Each of a gimbal's two hollow arms can be shifted in its clamp for balance, and the opening under the clamp needs a lid that the clamp can slide along and press on. The opening is 14 mm wide and 62.8 mm long; round it runs a rebate 17.4 mm wide and 1.1 mm deep, with 2.1 mm corners and at least 66.2 mm free between its ends (in one arm, between one end and the next cover), and cables pass inside, so nothing may reach more than 1.5 mm below the rebate's floor. A key on the clamp, 22 mm long, 2.6 mm wide and 0.7 mm high, stands into the lid and has to be stopped after 12 mm each way from the middle by a push of the hand. Rain and -20 to 50 °C are normal, the outer face must end flush with the arm, and 3,000 are needed a year, two per gimbal.

The key needs a groove 22 + 2 x 12 = 46 mm long and deeper than 0.7 mm. Cut 0.8 mm deep in a 1 mm lid, it would leave a floor of 0.2 mm. So the lid is moulded, with a trough on its underside that keeps 1 mm of wall all round the groove. The trough reaches 0.8 mm below the lid's underside, clear of the cables.

PBT with 30% glass is stiff under the clamp and takes up little water, so the lid keeps its fit. At 3,000 a year one simple two-part mould is worthwhile: every feature draws straight out.

The lid is 66 x 17.2 mm, 0.1 mm inside the rebate all round, and laps the ledges by 1.6 mm. The last 0.1 mm of depth is for sealant. When the key meets the groove's end, the push goes through the lid into the end of the rebate or the next cover. The groove is 3 mm wide, so the key runs free. A notch 0.3 mm deep in one end hides the gate's scar.

CAD program (CadQuery, mm):

```python
"""Slide cover. Closes a bar where the clamp slides, and is captive under the clamp. The groove's ends stop the slide, and the rebate's ends or the next cover take that load. Its outer face lies on z = COVER_T."""

import cadquery as cq

REBATE_W = 17.4
REBATE_R = 2.1
COVER_T, COVER_GAP = 1, 0.1  # a cover's bed of adhesive lifts it flush
GATE_FLAT, GATE_NOTCH_W = 0.3, 3  # sinks the gate's scar on a cover's rim
COVER_W, COVER_R = REBATE_W - 2 * COVER_GAP, REBATE_R - COVER_GAP
SLIDE_COVER_L = 66
GROOVE_L = 46
GROOVE_W = 3
GROOVE_DEPTH = 0.8


def strip(z, length, width, height, r):
    """A bar along x with round corners, extruded from z."""
    return cq.Workplane("XY", origin=(0, 0, z)).rect(length, width).extrude(height).edges("|Z").fillet(r)


def slide_groove():
    return strip(COVER_T, GROOVE_L, GROOVE_W, -GROOVE_DEPTH, 0.9)


gate_notch = (
    cq.Workplane("XY")
    .center(SLIDE_COVER_L / 2, 0)
    .rect(2 * GATE_FLAT, GATE_NOTCH_W)
    .extrude(COVER_T)
)

cover = (
    strip(0, SLIDE_COVER_L, COVER_W, COVER_T, COVER_R)
    .union(strip(0, GROOVE_L + 2 * COVER_T, GROOVE_W + 2 * COVER_T, -GROOVE_DEPTH, 1.9))
    .cut(slide_groove())
    .cut(gate_notch)
)

result = cover
```
